At the top of a plastic tube with a 25 mm bore, a flat bundle of loose robot cables comes out and bends away. The bundle is 22.4 mm wide and about 11 mm thick. Something soft must hold it in the middle of the tube's mouth, so that the jackets don't chafe on the rim, yet let single leads creep lengthwise as the joint below twists them. The cables are already in place, with connectors on their ends, when this part is fitted by hand from above. The mouth is straight for well over 10 mm. It is dry there, with a little grease. 300 a year.

Soft, greasy and hand-fitted points to closed-cell silicone sponge, which springs back and does not soak up grease. A flat disc can be cut from 5 mm sheet, so it needs no mould.

The disc is 25.8 mm across, 0.8 more than the bore, and holds itself in the tube by that squeeze. Its opening is a slot of 22.4 × 14.8 mm. The slot's length matches the bundle's width and keeps it central and from turning in the bush. Across the thickness nearly 2 mm stay free on each side, so the leads can creep.

At the slot's ends only 1.7 mm of sponge is left, which is enough as padding, but a slit there would leave thin flaps. The slit that lets the disc go round the finished cables therefore runs through a long side, where the sponge is 5.5 mm thick. It is 1 mm wide.

CAD program (CadQuery, mm):

```python
"""Cable bush. It cushions the harness at the top of the tube, and is slit to go round it."""

import cadquery as cq

TUBE_BORE = 25
BUSH_T = 5
LANE_PITCH = 4.1
BUNDLE_R = 11.4

bush = (
    cq.Workplane("XY")
    .circle(TUBE_BORE / 2 + 0.4)
    .slot2D(2 * BUNDLE_R - 0.4, 3.6 * LANE_PITCH)
    .extrude(BUSH_T)
)
slit = cq.Workplane("XY").box(1, TUBE_BORE, BUSH_T, centered=(True, False, False))

result = bush.cut(slit)
```
